An output arm for a small steering servo, sold with it and fitted by the user.

- Servo output: standard 25-tooth spline, 5.9 across the tips and 5.36 at the roots, tip chamfered 0.6, with an M3 thread in its end. The arm pushes on by hand without rocking and is kept on by an M3 screw.
- The servo's roof has features that rise to 4.0 mm below the spline's tip, and the arm sweeps over them through 270°.
- Steering links attach by M3 studs, screwed in at 18.8 or 22.8 mm from the axis.
- Load: 1.42 N·m, which is 76 N at the inner stud or 62 N at the outer, reversing.
- Outdoor use with dust, spray and knocks; the arm is in plain view.
- Quantity: 100,000 a year.

The studs screw straight into the arm, so it needs a metal that holds a thread. Aluminium 6061-T6 is light, and black anodising protects it outdoors. It is milled from flat bar in two set-ups, then tapped and broached.

The arm is 3.3 mm thick at the studs, a little over one thread diameter. Bending there is only about 6 MPa, so the thread decides the thickness. The tip is 3.9 in radius and leaves 2 mm beyond the outer hole.

The hub is 6 high. From below, the socket stops the spline's tip at 3.4, which keeps the arm at least 0.6 above all that stands on the roof. About 2.4 mm of full spline carries the torque at some 30 MPa on the flanks. A socket 0.005 tight on each flank can't rock, but it is too tight for the hand: reckoned as a plain ring 0.01 tight on the diameter, the hub grips at about 50 MPa and takes over 300 N to push home, and a 10 µm anodised coat adds some 0.005 on each flank. The coat also closes a socket of 5.9 on the spline's tips. So the socket is broached 0.005 clear on each flank and 5.95 across the tips. Once coated, the flanks are size for size and the tips 0.02 clear; the screw then clamps the hub on the spline's end and keeps it from rocking. From above, a 6.6 counterbore 1.1 deep takes the screw's head, with 1.5 mm of metal left to clamp. A ramp joins hub and arm.

The model, in CadQuery:

```python
"""Horn."""

import math
import cadquery as cq


def polar(start, radius, degrees):
    return start[0] + radius * math.cos(math.radians(degrees)), start[1] + radius * math.sin(math.radians(degrees))


LEAD_IN = 0.3
SPLINE_TEETH = 25
SPLINE_D = 5.9
SPLINE_ROOT = 5.36
SPLINE_LAND = 0.08
HORN_THREAD = 3
HORN_R, HORN_TIP_R, HORN_TIP_AT, HORN_T, HORN_H, HORN_EDGE = 6.5, 3.9, 22.4, 3.3, 6, 0.3
HORN_LEDGE, HORN_BLEND, HORN_PAD_END, HORN_RAMP = 1.3, 0.5, 10.9, 41
HORN_HOLES, HORN_BORE, HORN_BORE_DEPTH, HORN_SCREW_HOLE = (18.8, 22.8), 6.6, 1.1, 3.2
HORN_BORE_MOUTH, HORN_HOLE_MOUTH, HORN_RELIEF, HORN_RELIEF_END = 0.4, 0.1, 0.4, 14.5
HORN_BOSS, SOCKET_DEPTH, SOCKET_CHIP_ROOM, SOCKET_PILOT = 9, 3.1, 0.3, 5.4
SOCKET_D, SOCKET_PLAY = 5.95, 0.005  # as broached; the anodised coat takes up the play on each flank


def turned(profile, at=(0, 0)):
    """The solid of a (radius, z) profile about an upright axis."""
    return cq.Workplane("XZ", origin=(*at, 0)).polyline(profile).close().revolve(360, (0, 0), (0, 1))


def seat(d, mouth, floor, at, lead_in=LEAD_IN):
    """A round hole from its mouth's height to its floor's, with a lead-in."""
    way = math.copysign(lead_in, floor - mouth)
    return turned([(0, mouth), (d / 2 + lead_in, mouth), (d / 2, mouth + way), (d / 2, floor), (0, floor)], at)


def horn_outline(inset=0):
    lean = math.degrees(math.acos((HORN_R - HORN_TIP_R) / HORN_TIP_AT))
    hub, tip = [[polar((x, 0), r - inset, side * lean) for side in (1, -1)] for x, r in ((0, HORN_R), (HORN_TIP_AT, HORN_TIP_R))]
    return (
        cq.Workplane("XY")
        .moveTo(*hub[0])
        .threePointArc((inset - HORN_R, 0), hub[1])
        .lineTo(*tip[1])
        .threePointArc((HORN_TIP_AT + HORN_TIP_R - inset, 0), tip[0])
        .close()
    )


HORN_RAMP_FOOT = HORN_PAD_END + (HORN_H - HORN_T) * math.tan(math.radians(HORN_RAMP))


def horn_socket(play=SOCKET_PLAY):
    """The outline of the socket, with the 25 round-bottomed grooves of the servo spline left standing."""
    tip = SPLINE_D / 2 + play + 0.01
    pitch = 360 / SPLINE_TEETH
    half = pitch / 2 - math.degrees((SPLINE_LAND + 2 * play) / SPLINE_D)
    socket = cq.Workplane("XY").moveTo(*polar((0, 0), SOCKET_D / 2, -half))
    for i in range(SPLINE_TEETH):
        a = i * pitch
        socket = (
            socket.lineTo(*polar((0, 0), tip, a - half))
            .threePointArc(polar((0, 0), SPLINE_ROOT / 2 + play, a), polar((0, 0), tip, a + half))
            .lineTo(*polar((0, 0), SOCKET_D / 2, a + half))
            .threePointArc(polar((0, 0), SOCKET_D / 2, a + pitch / 2), polar((0, 0), SOCKET_D / 2, a + pitch - half))
        )
    return socket.close()


# the foot of the raised pad, where it stands on the arm
pad_foot = cq.selectors.BoxSelector(
    (HORN_LEDGE / 2 - HORN_R, HORN_LEDGE / 2 - HORN_R, HORN_T - 0.1),
    (HORN_TIP_AT + HORN_TIP_R - HORN_LEDGE / 2, HORN_R - HORN_LEDGE / 2, HORN_T + 0.1),
    boundingbox=True,
)
pad = (
    horn_outline().extrude(HORN_T)
    .union(horn_outline(HORN_LEDGE).extrude(HORN_H))
    .edges(pad_foot).fillet(HORN_BLEND)
    .faces(">Z").edges().chamfer(HORN_EDGE)
    .intersect(turned([(0, HORN_T), (HORN_RAMP_FOOT, HORN_T), (HORN_PAD_END, HORN_H), (0, HORN_H)]))
)

# the underside is relieved between the spline's boss and the tip
relief = (
    cq.Workplane("XY")
    .moveTo(HORN_RELIEF_END - HORN_TIP_AT, 0)
    .rect(2 * HORN_TIP_AT, 3 * HORN_R)
    .moveTo(0, 0)
    .circle(HORN_BOSS / 2)
    .extrude(HORN_RELIEF)
)

horn = (
    horn_outline().extrude(HORN_T)
    .faces(">Z").edges().chamfer(HORN_EDGE)
    .union(pad)
    .cut(relief)
    .cut(seat(HORN_BORE, HORN_H, HORN_H - HORN_BORE_DEPTH, (0, 0), HORN_BORE_MOUTH))
    .cut(seat(HORN_SCREW_HOLE, HORN_H - HORN_BORE_DEPTH, 0, (0, 0), HORN_EDGE))
    .cut(seat(SOCKET_PILOT, 0, SOCKET_DEPTH + SOCKET_CHIP_ROOM, (0, 0), HORN_BORE_MOUTH))
    .cut(horn_socket().extrude(SOCKET_DEPTH))
)
for x in HORN_HOLES:
    horn = horn.cut(seat(HORN_THREAD, HORN_T, 0, (x, 0), HORN_HOLE_MOUTH))

result = horn
```
